This wall carries a cleaning robot's electronics and the rear of its upper tank. Datum: y left of centre, z over the floor, depth from the wall's rear face. It stands on a steel base plate at z = 262; the battery begins 7 mm ahead.

M4 screws, front: (150, 610 ± 71), (-115, 640 ± 33.5), (-135, 555 ± 19), (-172, 635 ± 46). Rear: wheel driver (140, 385 ± 81); board cover (-118 ± 75, 400). The circuit board's four standoffs form a pattern 100 wide and 140 high about (-118, 400).

Cables cross in 50 mm grommets at (±45, 560). The tank rests at z = 707 on M6 screws at y = -100 and 165, 18 mm behind the face, each up to 2.5 mm out of place; it weighs 200 N there. An actuator's lugs join the rear at z = 428 and bring up to 1,000 N, 28 mm out. Damp air; 300 a year.

Everything here hangs on one upright sheet, so I cut all its holes in one laser program and bend the stiffness in. The sheet is 4 mm S235: it fits in the 7 mm before the battery with 3 mm to spare, and gives an M4 screw a thread as long as its diameter, so no nuts are needed behind the units.

Both long edges turn back in flanges 425 mm high, which stiffen the wall against the actuator's offset pull. At the top, two tabs 50 mm wide fold back to make the tank's seats at z = 707. Each takes 100 N about 20 mm from the wall: 2 N m on 133 mm³ is 15 MPa. Their holes are 11 mm, so an M6 screw can float the 2.5 mm that the tank needs.

The wall is welded to the base plate and powder coated with it against the damp.

The part in build123d (millimetres):

```python
"""Rear bulkhead. x points forward, and the wall's rear face lies at x = -97; y is to the left of centre, z the height over the floor."""

import math
from build123d import *

SIDES = (-1, 1)  # right, left
X, Y, Z = Vector(1, 0, 0), Vector(0, 1, 0), Vector(0, 0, 1)
BASE_Z, BASE_T = 258, 4
BASE_TOP = BASE_Z + BASE_T
NECK_Z = 707  # the upper tank rests on the tabs here
RECOVERY_FEET = ((-115, -100), (-115, 165))
WIDE_HOLE = 11
BULKHEAD_T = 4
REAR_WALL_X = -97
REAR_WALL_HALF = 206
WALL_PORTS = ((-45, 560), (45, 560))
PORT_D = 50
BOARD_AT = (-118, 400)
BOARD_HOLES = (140, 100)
BOARD_COVER_SCREW = 75
UNITS = {"Wheel driver": (-1, 140, 385, (100, 150, 35)), "Computer": (1, 150, 610, (100, 130, 45)), "Contactor": (1, -115, 640, (45, 55, 45)),
         "Fuse holder": (1, -135, 555, (90, 26, 28)), "Safety relay": (1, -172, 635, (45, 80, 70))}  # face of the rear bulkhead, y, z, size
UNIT_EAR = 6


def outline(points, radius=0, inset=0):
    """A face through corners (u, v) or (u, v, radius), counter-clockwise, drawn in by inset."""
    corners, edges = [Vector(p[:2]) for p in points], []
    ends = []
    for k, p in enumerate(points):
        a, b = (corners[k] - corners[k - 1]).normalized(), (corners[(k + 1) % len(points)] - corners[k]).normalized()
        left_a, left_b, bend = Z.cross(a), Z.cross(b), math.atan2(a.cross(b).Z, a.dot(b))
        corner = corners[k] + (left_a + left_b) * (inset / (1 + left_a.dot(left_b)))
        r = p[2] if len(p) > 2 else radius
        r = max(r - math.copysign(1, bend) * inset, 0) if r and abs(bend) > 1e-6 else 0
        back = r * math.tan(abs(bend) / 2)
        ends.append((corner - a * back, corner + b * back))
        if r:
            edges.append(Edge.make_tangent_arc(ends[-1][0], a, ends[-1][1]))
    edges += [Edge.make_line(p[1], q[0]) for p, q in zip(ends, ends[1:] + ends[:1]) if (p[1] - q[0]).length > 1e-6]
    face = Face(Wire(edges))
    return face if face.normal_at().Z > 0 else -face


def oblong(length, width, radius=0, at=(0, 0)):
    return outline([(at[0] + u * length / 2, at[1] + v * width / 2) for u, v in ((-1, -1), (1, -1), (1, 1), (-1, 1))], radius)


def rod(plane, d, low, high, at=(0, 0)):
    return Solid.make_cylinder(d / 2, high - low, Plane(plane.from_local_coords((*at, low)), plane.x_dir, plane.z_dir))


def fold(plane, width, t, angle, face=None, radius=None):
    """Bends the sheet in hand across the plane's y axis, up for a positive angle, on an inside radius of t unless given, and adds the flange. Gives the flange's plane."""
    radius = radius or t
    hinge = Axis(plane.from_local_coords((0, 0, t + radius if angle > 0 else -radius)), plane.y_dir * -math.copysign(1, angle))
    end = Face(Wire.make_polygon([plane.from_local_coords((0, v * width / 2, w)) for v, w in ((-1, 0), (1, 0), (1, t), (-1, t))]))
    add(Solid.revolve(end, abs(angle), hinge))
    turned = lambda v: v.rotate(Axis((0, 0, 0), hinge.direction), abs(angle))
    after = Plane(hinge.position + turned(plane.origin - hinge.position), turned(plane.x_dir), turned(plane.z_dir))
    if face:
        extrude(after * face, t, after.z_dir)
    return after


def tongue(length, width, radius=0):
    """A flange that starts at its bend."""
    return outline([(0, -width / 2), (length, -width / 2, radius), (length, width / 2, radius), (0, width / 2)])


def facing(point, normal):
    return Plane(point, z_dir=normal)


def drill(planes, d, low, high):
    add([rod(Plane(p) if isinstance(p, Location) else p, d, low, high) for p in planes], mode=Mode.SUBTRACT)


under = lambda points, z: [facing((*p[:2], z), -Z) for p in points]


def unit_plane(name):
    face, y, z, _ = UNITS[name]
    return Plane((REAR_WALL_X + BULKHEAD_T * (face > 0), y, z), Y * face, X * face)


unit_screws = lambda name: [Plane(unit_plane(name).location * Pos(0, s * (UNITS[name][3][1] / 2 + UNIT_EAR))) for s in SIDES]
BOARD_PLANE = Plane((REAR_WALL_X, *BOARD_AT), Z, -X)
board_posts = [Plane(BOARD_PLANE.location * p) for p in GridLocations(*BOARD_HOLES, 2, 2).locations]
board_cover_screws = [Plane(BOARD_PLANE.location * Pos(0, s * BOARD_COVER_SCREW)) for s in SIDES]

t, top = BULKHEAD_T, NECK_Z - 2 * BULKHEAD_T
face = Plane.YZ.offset(REAR_WALL_X)
with BuildPart() as piece:
    extrude(face * outline(((-REAR_WALL_HALF, BASE_TOP), (REAR_WALL_HALF, BASE_TOP), (REAR_WALL_HALF, top - 12), (REAR_WALL_HALF - 10, top - 6), (10 - REAR_WALL_HALF, top - 6), (-REAR_WALL_HALF, top - 12))), t)
    for s in SIDES:
        fold(Plane((REAR_WALL_X, s * REAR_WALL_HALF, (BASE_TOP + top - 12) / 2), Y * s, X), top - 12 - BASE_TOP, t, -90, tongue(20, top - 12 - BASE_TOP))
    for _, y in RECOVERY_FEET:
        extrude(face * oblong(50, 8, 0, (y, top - 4)), t)
        fold(Plane((REAR_WALL_X, y, top), Z, X), 50, t, -90, tongue(28, 50, 8))
    drill(under(RECOVERY_FEET, NECK_Z), WIDE_HOLE, 0, t)
    drill([facing((REAR_WALL_X, y, z), X) for y, z in WALL_PORTS], PORT_D, 0, t)
    drill([p for name in UNITS for p in unit_screws(name)] + board_cover_screws, 4, -t, 0)
    drill(board_posts, 4.2, -t, 0)

result = piece.part
```
